- Main beam of a tailplane that spans the gap between a UAV's two fins.
- Supports: a saddle on each fin, 4,000 apart between centres, 50.3 wide inside and 50 long across the span. A fitted bolt with an 11 mm shank runs fore and aft through each saddle at the beam's mid-height.
- The aerofoil is 77.5 thick at the beam, with skins 0.9 thick above and below that are to be bonded to it.
- Ribs are bonded to its front and rear faces.
- Load: 5 kN of lift, up or down, spread along the span.
- 24 a year.

Pinned at both ends, the beam sees its greatest moment in the middle: 5 kN × 4 m / 8 = 2.5 kN m. The aerofoil lets me go 75 mm high, and I use it all. A 50 × 75 × 3 mm box in 6061-T6 has a section modulus of 14,750 mm³, so the stress is 170 MPa against a yield of about 240. The same box only 60 mm high would reach 232 MPa and leave no margin.

A closed box also resists twist and offers flat faces on all four sides for skins and ribs. It is stock tube sawn to 4,050 mm, 25 mm past each bolt, so it fills the saddles.

The only other work is two cross holes of 11 mm, reamed in a jig 4,000 mm apart. They lie at mid-height and at the ends, where bending has fallen to nothing.

The model, in FreeCAD:

```python
"""Tailplane spar."""

import FreeCAD as App
import Part
from FreeCAD import Vector

LEFT, RIGHT = -1, 1
SIDES = (LEFT, RIGHT)
BOOM_Y = 2000
FITTED_HOLE = 11  # reamed for fitted bolts DIN 609 M10
TAIL_SPAR = 50
TAIL_SPAR_H = 75
TAIL_SPAR_WALL = 3


def box_tube(width, high, wall, length):
    """Along x from the origin."""
    outer = Part.makeBox(length, width, high, Vector(0, -width / 2, -high / 2))
    inner = Part.makeBox(length + 2, width - 2 * wall, high - 2 * wall,
                         Vector(-1, -width / 2 + wall, -high / 2 + wall))
    return outer.cut(inner)


TAIL_SPAR_L = 2 * BOOM_Y + TAIL_SPAR

spar = box_tube(TAIL_SPAR, TAIL_SPAR_H, TAIL_SPAR_WALL, TAIL_SPAR_L)
for side in SIDES:
    spar = spar.cut(Part.makeCylinder(FITTED_HOLE / 2, 2 * TAIL_SPAR,
                                      Vector(TAIL_SPAR_L / 2 + side * BOOM_Y, -TAIL_SPAR, 0),
                                      Vector(0, 1, 0)))

result = spar
Part.show(result)
```
